- Passes the force of a gripper's moving nut into a slotted crank, which swings a finger.
- The nut carries a steel pin, 8 mm across, that stands 7 mm out of its face.
- The crank is a stainless plate, 6 mm thick, with an open slot 12.1 mm wide. Its near face lies 1.1 mm from the nut's face.
- Over the jaws' travel the part slides about 5 mm along the slot and turns 63° on the pin.
- Load: 600 N at the finger, 85 mm from the crank's pivot, with the pin 30 mm from it: 1.7 kN, shared by two of these parts.
- It must not work out of the slot. No regular greasing; grit and splashes.
- 160 a year.

A round pin straight in the slot would touch along a line and wear a groove. This block spreads the load: round on the pin, flat in the slot. It is milled from phosphor bronze, which runs against steel with little grease.

The block is 12 mm square, 0.1 mm under the slot. Each part carries 850 N. On the pin that is 850 / (8 × 6) = 18 MPa, and on the 10 mm flat between its rounded corners 850 / (10 × 6) = 14 MPa, both modest for slow bronze. The bore is 8.05 mm, so it turns freely.

A flange 0.9 mm thick and 18 mm wide lies in the 1.1 mm space between nut and crank. It reaches 3 mm under the plate on each side of the slot, so the block can't come out, and 0.2 mm of play keeps it from binding. The total height of 7.1 mm ends level with the crank's outer face.

The part in OpenSCAD (millimetres):

```openscad
// Jaw slider.

$fn = 96;

JAW_T = 18;
LINK_T = 6;
JAW_FLANGE = [20, 1];
JAW_END_PLAY = 0.2;
NUT_PIN = [8, 32];
SLIDER = 12;
SLIDER_FLANGE = [18, 0.9];
eps = 0.01;

JAW_GAP = JAW_T + 2 * JAW_FLANGE[1] + JAW_END_PLAY;  // between the two plates of a crank or link
SLIDER_H = (JAW_GAP - JAW_T) / 2 + LINK_T;

// A centred rectangle with rounded corners
module outline(length, width, radius) {
    hull()
        for (i = [-1, 1], j = [-1, 1])
            translate([i * (length / 2 - radius), j * (width / 2 - radius)])
                circle(r = radius);
}

// turns on the nut's pin and bears flat in the crank's fork, under which its flange keeps it
module slider() {
    difference() {
        union() {
            linear_extrude(SLIDER_FLANGE[1])
                outline(SLIDER, SLIDER_FLANGE[0], 2);
            linear_extrude(SLIDER_H)
                outline(SLIDER, SLIDER, 1);
        }
        translate([0, 0, -eps])
            cylinder(d = NUT_PIN[0] + 0.05, h = SLIDER_H + 2 * eps);
    }
}

slider();
```
